This fixed core of an outer-rotor fan motor carries two 6001 bearings (28 mm outside) at heights 3 to 11 and 50 to 58 mm, and a steel stator, 36 mm bore, keyed 4 x 1 mm at 0°, from 0 to 40. It bolts to the host by four M6 on a 162 mm circle from 30°, and holds a board (underside 72; five M3, radius 59, at -98, -20, 58, 118, 160°), a gasketed cover (edge 81.5; three M4, radius 64.5, at -45, 75, 195°, in sockets 9, 10 and 9 mm wide and 2 mm deep), an earth lug (radius 60, 88°), a silicone dust cap above the upper bearing (29.3 mm plug with a 30 mm bead), a power module at (0, -33) and rectifier at (-26.5, 27), undersides 63.4, M3 at x ±19.65 and -23, and five sealed pins (radius 39.7, at ±8.5, ±21.5, -38.5°). The rotor's rim, 97 mm inside, turns at height 56; expect 1.47 N·m, 95 W of heat, spray and -25 to 60 °C, for 20,000 a year.

Heat, sealing and alignment all meet here, so one A380 die casting does the work, machined only where parts seat. The bearings stop against shoulders inside the tube, in 27.98 mm bores.

The stator seat is 36.06 mm, but only from 22 to 40 mm; below that the tube is 35.9 mm, so the press does not squeeze the lower bearing. At -25 °C the aluminium shrinks about 0.02 mm more than the steel, and 0.04 mm of grip remains.

Pedestals milled at 63 mm leave 0.4 mm for a thermal pad under module and rectifier. Twelve fins, 4.5 mm high, hang below the 3.2 mm floor. A skirt reaches 4 mm into the rotor's rim, 1.5 mm clear at its tip, to turn spray away.

Three collars rise 3.5 mm from the sealing face and stop the cover at 81.5 mm, which sets the gasket's gap. One is 9.9 mm across and two are 8.9 mm, so the cover fits one way only.

The model, in CadQuery:

```python
"""Stator bushing. Height 0 of the brief, the stator's lower end, is z = 48 here."""

import math
import cadquery as cq

BEARING_D = 28
BEARING_W = 8
BEARING_Z = (51, 98)
BEARING_GRIP = 0.02
STACK_BORE = 36
STACK_GRIP = 0.06
STACK_Z = 48
STACK_L = 40
KEY_W, KEY_H, KEY_PLAY, KEY_DRAFT = 4, 1, 0.08, 0.75  # the stack's key sets the pins to their holes
PIN_R = 39.7
GROMMET_D = 5
PHASE_ANGLES, PROTECTOR_ANGLES = (-38.5, -21.5, -8.5), (8.5, 21.5)  # of their pins
BODY_R, FLANGE_R, FLANGE_Z, FLANGE_T, SEAM_Z, BELLY_Z = 73, 87.5, 118, 4, 128, 114.5
ROOM_R, FLOOR_R, FLOOR_Z, FLOOR_T = 69, 53, 106, 3.2
GATE_FLAT = 0.6  # where a casting's gate is trimmed off
EAR_R, EAR_D, COLUMN_R, COLUMN_ANGLES, SPUR_ANGLE = 69.5, 18, 64.5, (-45, 75, 195), -98
TUBE_TOP, SKIRT_R, SKIRT_Z, FINS, FIN_H, STOCK = 113, 46, 100, 12, 4.5, 0.4
FLANGE_HOLE_D, FLANGE_HOLE_R, COLUMN_D = 6.6, 81, 14
COLLAR_DS, COLLAR_IN, COLLAR_PLAY = (9, 10, 9), 2, 0.1  # they enter the housing, which fits one way only
RELIEF_D, RELIEF_L, LEAD_L, LEAD_H = 35.9, 22, 1.5, 0.4  # lead-ins of 15 degrees
MOUTH_D, CATCH_D, CATCH_W, CATCH_LAND = 28.8, 30, 3, 1.5  # seat and groove for the dust cap
POST_D, POST_R, POST_ANGLES = 7, 59, (-20, 58, 118, 160, SPUR_ANGLE)
EARTH_D = 9
EARTH_R = 60
EARTH_ANGLE = 88
EARTH_Z = 125
DRAFT = 1
GASKET_GAP = 1.5
BOARD_Z = 120
MODULE_AT = (0, -33)
MODULE_HOLES = 39.3
SINK_Z = 111
SINK_SIZE = (50, 20)
RECTIFIER_AT = (-26.5, 27)
RECTIFIER_HOLE_X = 3.5
RECTIFIER_SINK = (17, 22)


def tan(angle):
    return math.tan(math.radians(angle))


def polar(r, angle):
    return r * math.cos(math.radians(angle)), r * math.sin(math.radians(angle))


def circle_of(r, count, start=0):
    return [polar(r, start + k * 360 / count) for k in range(count)]


STACK_TOP = STACK_Z + STACK_L
FLOOR_TOP = FLOOR_Z + FLOOR_T
HOUSING_Z = SEAM_Z + GASKET_GAP
COLLAR_Z = HOUSING_Z + COLLAR_IN
FLANGE_HOLES = circle_of(FLANGE_HOLE_R, 4, 30)
COLUMNS = [polar(COLUMN_R, a) for a in COLUMN_ANGLES]
POSTS = [polar(POST_R, a) for a in POST_ANGLES]
PINS = [polar(PIN_R, a) for a in PHASE_ANGLES + PROTECTOR_ANGLES]
EARTH_AT = polar(EARTH_R, EARTH_ANGLE)
MODULE_SCREWS = [(MODULE_AT[0] + side * MODULE_HOLES / 2, MODULE_AT[1]) for side in (-1, 1)]
RECTIFIER_SCREW = (RECTIFIER_AT[0] + RECTIFIER_HOLE_X, RECTIFIER_AT[1])
PEDESTALS = [(MODULE_AT, SINK_SIZE), (RECTIFIER_AT, RECTIFIER_SINK)]
PITCH = {3: 0.5, 4: 0.7, 6: 1, 12: 1.5, 16: 1.5}
BUSHING_THREADS = [([*MODULE_SCREWS, RECTIFIER_SCREW], SINK_Z, 3, 7.2), (POSTS, BOARD_Z, 3, 7.2), (COLUMNS, COLLAR_Z, 4, 8.2), ([EARTH_AT], EARTH_Z, 4, 8)]


def outline(points):
    """A face through corners (x, y) or (x, y, radius)."""
    corners = [p[:2] for p in points]
    sketch = cq.Sketch().polygon([*corners, corners[0]])
    for x, y, radius in (p for p in points if len(p) == 3):
        sketch = sketch.vertices(cq.selectors.NearestToPointSelector((x, y, 0))).fillet(radius).reset()
    return sketch


def turned(points):
    """Revolves corners (r, z) or (r, z, radius) about the fan's axis."""
    return cq.Workplane("XZ").placeSketch(outline(points)).revolve(360, (0, 0, 0), (0, 1, 0))


def placed(shape, places):
    """Copies of a shape, moved from the fan's axis to places (x, y)."""
    copies = [shape.val().moved(cq.Location((x, y, 0))) for x, y in places]
    return cq.Workplane(obj=cq.Compound.makeCompound(copies))


def around(shape, r, angles):
    """Copies of a shape, moved out from the fan's axis and turned about it."""
    out = shape.translate((r, 0, 0))
    copies = [out.rotate((0, 0, 0), (0, 0, 1), a).val() for a in angles]
    return cq.Workplane(obj=cq.Compound.makeCompound(copies))


def posts(places, d, z, height, taper=0):
    """Round posts or holes from z, upward or (negative height) downward."""
    end_r = d / 2 - abs(height) * tan(taper)
    return placed(turned([(0, z), (d / 2, z), (end_r, z + height), (0, z + height)]), places)


def tube(outer_d, inner_d, z, height):
    return turned([(inner_d / 2, z), (outer_d / 2, z), (outer_d / 2, z + height), (inner_d / 2, z + height)])


def joined(body, added, radius, where=lambda middle: True):
    """Unites two shapes and fillets the edges that arise where they meet, if their middles pass the test."""
    old = cq.Compound.makeCompound(body.edges().vals() + added.edges().vals())

    def is_new(edge):
        middle = edge.positionAt(0.5)
        return where(middle) and cq.Vertex.makeVertex(*middle.toTuple()).distance(old) > 1e-3

    return body.union(added).edges().filter(is_new).fillet(radius)


def drill_depth(size, depth):
    """From the top face to the drill's tip, under a blind thread."""
    return depth + 2 * PITCH[size] + (size - PITCH[size]) / 2 * tan(20)


def tapped(body, threads):
    for places, z, size, depth in threads:
        core, tip = (size - PITCH[size]) / 2, z - drill_depth(size, depth)
        hole = turned([(0, z), (size / 2, z), (size / 2, z - depth), (core, z - depth), (core, tip + core * tan(20)), (0, tip)])
        body = body.cut(placed(hole, places))
    return body


def gate_flat(body, r, z):
    """The flat at the front of a casting's rim."""
    plane = cq.Plane(origin=(0, GATE_FLAT - r, z), xDir=(1, 0, 0), normal=(0, 1, -tan(DRAFT)))
    return body.cut(cq.Workplane(plane).rect(4 * r, 4 * r).extrude(-r))


def rounded_foot(middle):
    """Edges at the feet in the dish, but for the last column's on the sloping floor, which stays sharp."""
    on_last_column = math.dist((middle.x, middle.y), COLUMNS[-1]) < COLUMN_D / 2 + 1
    return middle.z < FLANGE_Z - 1 and not (on_last_column and middle.z < BELLY_Z)


def bushing_casting():
    seat, bore, top = STACK_BORE / 2 + STOCK, BEARING_D / 2 - STOCK, FLANGE_Z + FLANGE_T
    low, high = BEARING_Z[0] + BEARING_W - STOCK, BEARING_Z[1] + STOCK
    rim, key_gap = SEAM_Z + STOCK, KEY_PLAY + STACK_L * tan(KEY_DRAFT)
    casting = turned([
        (FLANGE_R, FLANGE_Z), (FLANGE_R - 0.2, top, 0.8), (BODY_R, top, 0.8), (BODY_R - 0.2, rim),  # flange and wall
        (ROOM_R, rim), (ROOM_R - 0.6, BELLY_Z + FLOOR_T, 2), (FLOOR_R - 0.6, FLOOR_TOP, 2),  # dish
        (seat + 0.2, FLOOR_TOP, 1), (seat - 0.2, TUBE_TOP), (bore, TUBE_TOP), (bore - 0.6, high),  # upper bearing pocket
        (12.6, high), (11.9, (low + high) / 2), (12.6, low),
        (bore - 0.6, low), (bore, STACK_Z), (seat, STACK_Z),  # lower bearing pocket
        (seat + 0.55, STACK_TOP - STOCK), (seat + 1.1, STACK_TOP - STOCK), (seat + 1.5, FLOOR_Z, 1.5),  # stator seat
        (SKIRT_R - 1.4, FLOOR_Z, 1), (SKIRT_R - 1, SKIRT_Z), (SKIRT_R + 1, SKIRT_Z), (SKIRT_R + 1.3, FLOOR_Z, 1),  # labyrinth
        (FLOOR_R, FLOOR_Z, 3), (ROOM_R, BELLY_Z), (BODY_R - 0.2, BELLY_Z, 2.5), (BODY_R, FLANGE_Z, 0.8),
    ])
    fin_l, fin_w, shrink = SKIRT_R - seat, 2.6, 2 * FIN_H * tan(4)
    fin = (  # fins in the air that the fan's wheel draws in past the skirt and out through small holes in the rotor
        cq.Workplane("XY", origin=(0, 0, FLOOR_Z))
        .rect(fin_l, fin_w)
        .workplane(offset=-FIN_H)
        .rect(fin_l - shrink, fin_w - shrink)
        .loft(ruled=True)
    )
    casting = joined(casting, around(fin, (seat + SKIRT_R) / 2, [k * 360 / FINS for k in range(FINS)]), 0.8)
    ear = turned([(0, FLANGE_Z), (EAR_D / 2, FLANGE_Z), (EAR_D / 2 - 0.3, BELLY_Z - 0.5, 3), (0, BELLY_Z - 0.5)])
    casting = casting.union(around(ear, EAR_R, COLUMN_ANGLES))
    casting = casting.union(posts([polar(FLOOR_R + 9, SPUR_ANGLE)], 4.5, BELLY_Z - 1.5, -4.5, 4))  # ejector pad
    casting = joined(casting, dish_posts(), 0.6, rounded_foot)
    for at, d in zip(COLUMNS, COLLAR_DS):
        casting = casting.union(posts([at], d + 2 * STOCK, COLLAR_Z + STOCK, SEAM_Z - COLLAR_Z, -3))
    casting = casting.cut(posts(COLUMNS, 3.2, COLLAR_Z + STOCK, -12.5, 1.5))
    casting = joined(casting, posts([*MODULE_SCREWS, RECTIFIER_SCREW], 8, FLOOR_Z, SKIRT_Z - FLOOR_Z, 3), 0.6)
    keyway = (
        cq.Workplane("XY", origin=(STACK_BORE / 2 + 1, 0, STACK_Z))
        .rect(2 * (KEY_H + 1 + key_gap), KEY_W + 2 * key_gap)
        .extrude(STACK_L + 1, taper=KEY_DRAFT)
    )
    return gate_flat(casting.cut(keyway), FLANGE_R, FLANGE_Z)


def pedestal(at, size):
    """A rounded block that widens by 10 degrees toward the floor."""
    height = 3
    grow = height * tan(10)
    foot = cq.Sketch().rect(size[0] + 2 * grow, size[1] + 2 * grow).vertices().fillet(3 + grow).reset()
    head = cq.Sketch().rect(*size).vertices().fillet(3).reset()
    return (
        cq.Workplane("XY", origin=(*at, SINK_Z + STOCK - height))
        .placeSketch(foot, head.moved(cq.Location((0, 0, height))))
        .loft(ruled=True)
    )


def dish_posts():
    """Screw columns, board posts, earth boss and the pedestals of module and rectifier, standing in the bushing's dish."""
    inside = posts(COLUMNS, COLUMN_D, SEAM_Z + STOCK, FLOOR_Z - SEAM_Z - STOCK, -2)
    for places, d, top in ((POSTS, POST_D, BOARD_Z + STOCK), ([EARTH_AT], EARTH_D, EARTH_Z)):
        inside = inside.union(posts(places, d, top, FLOOR_Z - top, -2))
    for at, size in PEDESTALS:
        inside = inside.union(pedestal(at, size))
    return inside.intersect(
        turned([(0, FLOOR_Z + 2), (FLOOR_R, FLOOR_Z + 2), (ROOM_R, BELLY_Z + 2), (BODY_R, FLANGE_Z + 1), (BODY_R, COLLAR_Z), (0, COLLAR_Z)])
    )


seat, relief, bore = (STACK_BORE + STACK_GRIP) / 2, RELIEF_D / 2, (BEARING_D - BEARING_GRIP) / 2
step, shoulder, catch = STACK_Z + RELIEF_L, BEARING_Z[0] + BEARING_W, TUBE_TOP - CATCH_LAND - CATCH_W

# the sealing face, and collars that locate the housing and limit the gasket's squeeze
facing = tube(2 * FLANGE_R, 0, SEAM_Z, 10)
for at, d in zip(COLUMNS, COLLAR_DS):
    facing = facing.cut(posts([at], d - COLLAR_PLAY, SEAM_Z, COLLAR_Z - SEAM_Z))

bushing = (
    bushing_casting()
    .cut(facing)
    .cut(turned([(relief - LEAD_H, STACK_Z), (relief, STACK_Z + LEAD_L), (relief, step - LEAD_L), (seat, step),  # the stack grips well past the lower bearing
                 (seat, STACK_TOP), (seat + 5, STACK_TOP), (seat + 5, STACK_Z)]))
    .cut(turned([(0, STACK_Z), (bore + LEAD_H, STACK_Z), (bore, STACK_Z + LEAD_L), (bore, shoulder), (0, shoulder)]))
    .cut(turned([(0, BEARING_Z[1]), (bore, BEARING_Z[1]), (bore, catch - LEAD_L), (MOUTH_D / 2, catch), (MOUTH_D / 2, TUBE_TOP), (0, TUBE_TOP)]))
    .cut(tube(CATCH_D, 0, catch, CATCH_W))
)
for at, size in PEDESTALS:
    bushing = bushing.cut(cq.Workplane("XY", origin=(*at, SINK_Z + STOCK)).box(size[0] + 0.4, size[1] + 0.4, 2 * STOCK))
bushing = (
    bushing
    .cut(posts(POSTS, POST_D + 1, BOARD_Z, 2 * STOCK))
    .cut(posts(FLANGE_HOLES, FLANGE_HOLE_D, FLANGE_Z, FLANGE_T))
    .cut(posts(PINS, GROMMET_D, FLOOR_Z, FLOOR_T))
)

result = tapped(bushing, BUSHING_THREADS)
```
